Three identical gears in a row make up the middle of the gear train in each foot of a toy robot. Each is driven by a 10-tooth pinion and drives a 32-tooth wheel; every stage reduces 3.2 to 1 at a centre distance of 10.5 mm. Teeth are module 0.5, 20°, with pinions shifted by +0.35 module and wheels by -0.35.

Take the rear face of your large gear as datum. The gear turns on a fixed steel pin of 2.0 mm. Ribs of the housing keep it in place, at -0.2 and +1.8 mm. The next wheel starts at 2.0 mm. In two places it is 1.6 mm wide; in the last it is 4.0 mm wide and loads your teeth with 18 N when the motor stalls. The housing's wall is at 6.5 mm.

Grease once, for life. With six to a robot, that makes 600,000 a year.

One gear for three places has to suit the hardest of them. At the last mesh, 18 N on a 4 mm face gives 18 / (4 x 0.5 x 0.3) = 30 MPa at the tooth root, taking a form factor of 0.3. Acetal bears about 60. On a face of 1.6 mm it would be 75 MPa, and the teeth would fail. So the small gear is 4.6 mm long, from 1.6 to 6.2 mm, and covers the wide wheel with 0.2 mm to spare.

The large gear has 32 teeth and is 1.6 mm thick, which leaves 0.2 mm to the ribs on both sides and 0.4 mm to the next wheel.

Both sets of teeth are moulded in one piece, so nothing can slip between them. Acetal needs no bush: a bore of 2.1 mm runs directly on the greased pin, and 1 mm of wall remains under the small teeth.

The part in CadQuery (millimetres):

```python
"""Compound gear."""

import math
import cadquery as cq


def polar(radius, degrees):
    return radius * math.cos(math.radians(degrees)), radius * math.sin(math.radians(degrees))


MODULE, PINION, WHEEL_GEAR, SHIFT = 0.5, 10, 32, 0.35  # the pinions are shifted out and the wheels in
GEAR_WIDE = 1.6
LAST_WIDE = 4
GEAR_STEP = 2


def teeth(count, low, high, turn=0):
    """An involute spur gear with a tooth on its x axis, turned by that many pitches."""
    pitch, pressure = MODULE * count / 2, math.radians(20)
    shift, addendum, thinned = (SHIFT, 0.9, 0.03) if count == PINION else (-SHIFT, 1, 0.07)
    base, root, tip = pitch * math.cos(pressure), pitch + (shift - 1.25) * MODULE, pitch + (shift + addendum) * MODULE

    def involute(r):
        a = math.acos(min(base / r, 1))
        return math.tan(a) - a

    def wide(r):
        thickness = MODULE * (math.pi / 2 + 2 * shift * math.tan(pressure)) - thinned
        return math.degrees(thickness / (2 * pitch) + involute(pitch) - involute(r))

    def at(r, s, k):
        return polar(r, (k + turn) * 360 / count + s * wide(r))

    start = max(base, root)
    middle = (start + tip) / 2
    profile = cq.Workplane("XY", origin=(0, 0, low)).moveTo(*at(root, -1, 0))
    for k in range(count):
        if k > 0:
            profile = profile.lineTo(*at(root, -1, k))
        if root < start:
            profile = profile.lineTo(*at(start, -1, k))
        profile = (
            profile.threePointArc(at(middle, -1, k), at(tip, -1, k))
            .lineTo(*at(tip, 1, k))
            .threePointArc(at(middle, 1, k), at(start, 1, k))
        )
        if root < start:
            profile = profile.lineTo(*at(root, 1, k))
    return profile.close().extrude(high - low)


def make_compound_gear():
    bore = cq.Workplane("XY", origin=(0, 0, -1)).circle(2.1 / 2).extrude(8)
    return (
        teeth(WHEEL_GEAR, 0, GEAR_WIDE, 0.5)
        .union(teeth(PINION, GEAR_WIDE, GEAR_STEP + LAST_WIDE + 0.2))
        .cut(bore)
    )


result = make_compound_gear()
```
